We need the rod that carries a tool release cylinder's push, up to 42.3 kN, from oil piston to drawbar over a 13 mm stroke. Heights are from its lower end.

The piston's underside bears at 105.5 mm. Above that its bore is 35 mm for 9.15 mm, with a 2 mm O-ring, then M34 x 1.5 up to 124.5 mm. A 25 mm plunger dips in from the top, down to 41 mm, in oil at 110 bar.

From below, a nose screws in with M24 x 1.5, 15 mm long. A hollow 16 mm bolt through it reaches 36 mm.

The rod slides in a 40 mm bush and seals, for a million cycles. One PTFE ring, 3 mm wide, has its lower edge at 24.1 mm at rest and 37.1 mm at full stroke. Air waiting below the ring must reach the bolt's bore only in about the last 3 mm.

A hook spanner must hold the rod by its lowest 11.5 mm. 1,500 a year.

Two cavities nearly meet inside this rod. The bolt needs room up to 36 mm and the plunger comes down to 41 mm. I bore to 37 mm from below and to 40.5 mm from above, which leaves a 3.5 mm web against the oil. As a freely supported disc it sees 1.24 x 11 x (13.5 / 3.5)² = 203 MPa, which C45 carries. The upper pocket is 27 mm across, so oil can pass the plunger.

Eight 1 mm blow holes at 35 mm come out from under the PTFE ring after about 10 mm of stroke. A single hole of the same area would be 2.8 mm across, nearly the ring's width. A 30 mm groove inside shortens them to 5 mm. At that section the thrust gives 42,300 / 505 = 84 MPa.

The rod is turned, then induction hardened, ground, chromed and polished where it slides; the threads stay soft. Polishing also rounds the holes' rims, which the ring runs over. A 20° lead-in at the lower end spares the seals at assembly. The hook spanner's hole is 5 mm wide, at 6 mm. The seals cross it too at assembly, and a sharp rim can cut them. So a 90° countersink, 6.5 mm across, gives it a chamfer of at least 0.5 mm all round, polished smooth.

The model, in build123d:

```python
"""Output rod. stock: left on the running face and the pilot for grinding."""

import math
from build123d import *

LEAD_IN = 1
RAMP_L, RAMP_ANGLE = 2, 20  # on each edge that a seal is pushed over
RAMP = RAMP_L * math.tan(math.radians(RAMP_ANGLE))
CHROME_PLAY = 0.08  # f7 once 25 um of chrome are on
STATIC_DEPTH = 1.6
POINT = math.tan(math.radians(31))  # height of a drill's point over its radius
FINE = 1.5
FLANGE_T = 24
HOUSING_H = 19.5
ROD_D = 40
OIL_BARREL_L = 63.5
CROWN_T = 13
HUB_H = 6
PILOT_D, PILOT_L, PILOT_PLAY = 35, 6, 0.03  # centres the piston on the rod
ROD_THREAD, NECK_D, NECK_W = 34, PILOT_D - 2 * STATIC_DEPTH, 3.15
ROD_THREAD_L = CROWN_T + HUB_H - PILOT_L - NECK_W
ROD_OUT = 11.5
POCKET_D, POCKET_Z = 27, 40.5  # takes the plunger
NOSE_THREAD, NOSE_TAPPED, CAVITY_DEPTH = 24, 19, 37
BLOW_N, BLOW_HOLE, BLOW_MOUTH, BLOW_HOLE_Z = 8, 1, 1.3, 35  # they come out from under the PTFE ring in the last 3 mm of stroke
BLOW_GROOVE_D, BLOW_GROOVE_W = 30, 2  # inside the rod, it keeps them short
HOOK_HOLE, HOOK_MOUTH, HOOK_DEPTH, HOOK_Z = 5, 6.5, 4.5, 6  # a hook spanner holds the rod here, outside the wiper
BOLT_SET = 23
FLANGE_Z = ROD_OUT + BOLT_SET
HOUSING_Z = FLANGE_Z + FLANGE_T
OIL_BARREL_Z = HOUSING_Z + HOUSING_H
OIL_PISTON_Z = OIL_BARREL_Z + OIL_BARREL_L
ROD_Z = FLANGE_Z - ROD_OUT
ROD_SHOULDER = OIL_PISTON_Z - CROWN_T - ROD_Z
ROD_L = ROD_SHOULDER + CROWN_T + HUB_H
BLOW_WAYS = [p.position for p in PolarLocations(1, BLOW_N, 180 / BLOW_N)]
UP, DOWN = (Align.CENTER, Align.CENTER, Align.MIN), (Align.CENTER, Align.CENTER, Align.MAX)
X = Vector(1, 0, 0)
Z = Vector(0, 0, 1)


def facing(point, way):
    """A place whose z axis points along way."""
    return Plane(origin=point, z_dir=way).location


def disc(d, z, h, mode=Mode.ADD):
    with Locations((0, 0, z)):
        Cylinder(d / 2, h, align=UP, mode=mode)


def bore(d, z, h):
    disc(d, z, h, Mode.SUBTRACT)


def bevel(size, *rims):
    """Chamfers the round edges given as (diameter, height)."""
    circles = edges().filter_by(GeomType.CIRCLE)
    chamfer([e for e in circles for d, z in rims if abs(e.radius - d / 2) < 1e-3 and (e.arc_center - Z * z).length < 1e-3], size)


def drilled(d, depth, thread=0, thread_depth=0):
    """A hole into -z that ends in the drill's point, and its thread."""
    Cylinder(d / 2, depth, align=DOWN, mode=Mode.SUBTRACT)
    with Locations((0, 0, -depth)):
        Cone(0, d / 2, d / 2 * POINT, align=DOWN, mode=Mode.SUBTRACT)
    if thread:
        Cylinder(thread / 2, thread_depth, align=DOWN, mode=Mode.SUBTRACT)


stock = 0

d, pilot = ROD_D - CHROME_PLAY + 2 * stock, PILOT_D - PILOT_PLAY + 2 * stock
with BuildPart() as rod:
    tip = RAMP_L * (1 + stock / RAMP)
    Cone(d / 2 - stock - RAMP, d / 2, tip, align=UP)
    disc(d, tip, ROD_SHOULDER - tip)
    disc(pilot, ROD_SHOULDER, PILOT_L)
    disc(NECK_D, ROD_SHOULDER + PILOT_L, NECK_W)
    disc(ROD_THREAD, ROD_L - ROD_THREAD_L, ROD_THREAD_L)
    bore(POCKET_D, POCKET_Z, ROD_L)
    bore(NOSE_THREAD - FINE, 0, CAVITY_DEPTH)
    bore(NOSE_THREAD, 0, NOSE_TAPPED)
    bore(BLOW_GROOVE_D, BLOW_HOLE_Z - BLOW_GROOVE_W / 2, BLOW_GROOVE_W)
    bevel(LEAD_IN, (ROD_THREAD, ROD_L))
    with Locations(*[facing(way * d / 2 + Z * BLOW_HOLE_Z, way) for way in BLOW_WAYS]):
        CounterSinkHole(BLOW_HOLE / 2, BLOW_MOUTH / 2, (ROD_D - BLOW_GROOVE_D) / 2 + 1, 90)
    with Locations(facing((d / 2, 0, HOOK_Z), X)):
        drilled(HOOK_HOLE, HOOK_DEPTH)
    with Locations(facing((d / 2 - stock - HOOK_MOUTH / 2, 0, HOOK_Z), X)):  # countersunk and polished, as the seals cross it at assembly
        Cone(0, HOOK_MOUTH, HOOK_MOUTH, align=UP, mode=Mode.SUBTRACT)

result = rod.part
```
